Please design the load-bearing floor of a wheeled indoor robot, 1,500 a year. Origin on the floor between the drive wheels, y to the rear, mm.

- Four swivel casters, 66 tall with 13 trail, at (±59, ±127), holes on a 33 square.
- Between them hangs the drive unit: |x| to 119, |y| to 43, underside 45 up, dropping 8 in the middle and 11 at the rear edge. Its wheels, 140 × 30 at x ±140, rise 5 and drop 8.
- Its two arms, x 115 to 119, run forward through this part's level to hinges at y -100, 32 up. The hinge brackets bolt up at (±92, -100 ±9).
- Posts with M6 ends at (±100, -72) and (±113, 106) carry everything above.
- Battery strap: M4 at (±94, 105 ±13). Motor driver: M3 at (±64, -126 ±20).
- The surrounding shell is 182 in inside radius. Its screws: M4 at (±106, -133) and (±143, 92).
- Sensors underneath, each on two M3 set 28 apart along the rim: five ultrasonic at radius 168, ±14, ±140 and 180 degrees from the front; four cliff sensors, three at radius 170, 0 and ±55 degrees, and one at radius 149, 180 degrees.
- Cable grommets in 14 mm holes: one upright at (0, -80), one level behind the drive unit at x 0, 49 up.

If the robot tips, two casters at one end carry all 24 kg.

The casters want a mounting face 66 mm up, but the drive unit hangs down to 34. A flat plate would need a hole that nearly cuts it in two. So I bend one 4 mm steel plate into two ledges, with their tops at 70, and a trough 100 mm wide between them, its floor at 32. That leaves 5 mm under the drive's middle for a rubber stop, 2 mm at its rear edge, and 28 mm to the ground.

Laser cutting and four bends make it in one piece; powder coat protects it. The outline is a 178 mm radius, 4 mm inside the shell. Notches from x 112 outward, 154 mm long, clear the wheels. Slots 10 mm wide run on to y -114 for the arms.

Tipped onto two casters, a ledge carries 235 N at up to 86 mm from the trough's wall: 20 N m on a section 224 × 4 mm, about 34 MPa. The 4 mm also takes M3 and M4 threads directly, so there are no loose nuts underneath.

The part in CadQuery (millimetres):

```python
"""Chassis. One plate with a trough for the gearmotors; the casters go under its two ledges."""

import cadquery as cq

CLEAR = {3: 3.4, 4: 4.5, 5: 5.5, 6: 6.6}
THICK_T = 4
CHASSIS_R, LEDGE_Z, TROUGH_Z, TROUGH_W = 178, 70, 32, 100  # heights of the upper faces
UNDER_Z = LEDGE_Z - THICK_T
NOTCH_X, NOTCH_Y, NOSE_SLOT = 112, 77, (10, 114)  # room for a wheel; width and reach of the slot for the drive unit's arm
CASTER_BASE = (118, 254)
CASTER_PITCH = 33
FRONT_POST = (100, -72)
POST_X = 113
POST_Y = 106
RING_WELLS = [(s * x, y) for s in (-1, 1) for x, y in ((106, -133), (143, 92))]
SONAR_ANGLES = (140, 180, 220, 14, -14)
SONAR_R = 168
CLIFF_SPOTS, SENSOR_PITCH = [(-55, 170), (0, 170), (55, 170), (180, 149)], 28  # angle and radius: before each tyre, and between the casters
GROMMET_Y, GROMMET_Z, GROMMET_HOLE = -80, 49, 14  # one in the front ledge, one in the trough's rear wall
BATTERY_Y = 105
STRAP_SCREW_X = 94
STRAP_PITCH = 26
DRIVER_Y = -126
DRIVER_PITCH = (128, 40)
MOTOR_X = 115
PIVOT_Y = -100
PIVOT_PLAY = 0.2
BUSH_FLANGE = 1
PIVOT_X = MOTOR_X - BUSH_FLANGE - PIVOT_PLAY
PIVOT_SCREW = (22, 9)


def grid(dx, dy, x=0, y=0):
    return [(x + i * dx / 2, y + j * dy / 2) for i in (-1, 1) for j in (-1, 1)]


def turned(angle, x, y):
    """The point (x, y), turned about the chassis' axis."""
    place = cq.Location((0, 0, 0), (0, 0, 1), angle) * cq.Location((x, y, 0))
    return place.toTuple()[0][:2]


POSTS = [(s * x, y) for s in (-1, 1) for x, y in (FRONT_POST, (POST_X, POST_Y))]
CASTERS = grid(*CASTER_BASE)
CASTER_HOLES = [p for x, y in CASTERS for p in grid(CASTER_PITCH, CASTER_PITCH, x, y)]
PIVOT_HOLES = grid(2 * (PIVOT_X - PIVOT_SCREW[0]), 2 * PIVOT_SCREW[1], 0, PIVOT_Y)
STRAP_HOLES = grid(2 * STRAP_SCREW_X, STRAP_PITCH, 0, BATTERY_Y)
DRIVER_HOLES = grid(*DRIVER_PITCH, 0, DRIVER_Y)
SONARS = [(a, SONAR_R) for a in SONAR_ANGLES]
SENSOR_HOLES = [turned(a, s * SENSOR_PITCH / 2, -r) for a, r in SONARS + CLIFF_SPOTS for s in (-1, 1)]

# the folded sheet: square bends, inner radius THICK_T
inside, outside = TROUGH_W / 2, TROUGH_W / 2 + THICK_T
sheet = (
    cq.Workplane("YZ")
    .polyline([
        (-190, LEDGE_Z), (-inside, LEDGE_Z), (-inside, TROUGH_Z),
        (inside, TROUGH_Z), (inside, LEDGE_Z), (190, LEDGE_Z),
        (190, UNDER_Z), (outside, UNDER_Z), (outside, TROUGH_Z - THICK_T),
        (-outside, TROUGH_Z - THICK_T), (-outside, UNDER_Z), (-190, UNDER_Z),
    ])
    .close()
    .extrude(190, both=True)
)
for radius, heights in ((THICK_T, (UNDER_Z, TROUGH_Z)), (2 * THICK_T, (LEDGE_Z, TROUGH_Z - THICK_T))):
    sheet = (
        sheet.edges("|X")
        .filter(lambda e: abs(e.Center().y) < outside + 1 and any(abs(e.Center().z - z) < 0.01 for z in heights))
        .fillet(radius)
    )

# wheel notch and nose slot in one outline
slot_w, slot_reach = NOSE_SLOT
notch = (
    cq.Workplane("XY")
    .moveTo(NOTCH_X + slot_w, -NOTCH_Y)
    .lineTo(NOTCH_X + 100, -NOTCH_Y)
    .lineTo(NOTCH_X + 100, NOTCH_Y)
    .lineTo(NOTCH_X + 5, NOTCH_Y)
    .tangentArcPoint((-5, -5))
    .lineTo(NOTCH_X, -slot_reach + slot_w / 2)
    .tangentArcPoint((slot_w, 0))
    .close()
    .extrude(LEDGE_Z + 1)
    .mirror("YZ", union=True)
)
plan = (
    cq.Workplane("XY")
    .circle(CHASSIS_R)
    .extrude(LEDGE_Z + 1)
    .cut(notch)
    .edges("|Z")
    .filter(lambda e: abs(e.Center().x) > NOTCH_X + 6 and abs(e.Center().y) < NOTCH_Y + 1)
    .fillet(4)
)

wall_hole = (
    cq.Workplane("XZ", origin=(0, outside, GROMMET_Z))
    .circle(GROMMET_HOLE / 2)
    .extrude(THICK_T)
)

result = (
    sheet.intersect(plan)
    .cut(wall_hole)
    .copyWorkplane(cq.Workplane("XY", origin=(0, 0, LEDGE_Z)))
    .pushPoints(POSTS)
    .hole(CLEAR[6], THICK_T)
    .pushPoints([(0, GROMMET_Y)])
    .hole(GROMMET_HOLE, THICK_T)
    .pushPoints(CASTER_HOLES + RING_WELLS + STRAP_HOLES + PIVOT_HOLES)
    .hole(4, THICK_T)
    .pushPoints(SENSOR_HOLES + DRIVER_HOLES)
    .hole(3, THICK_T)
)
```
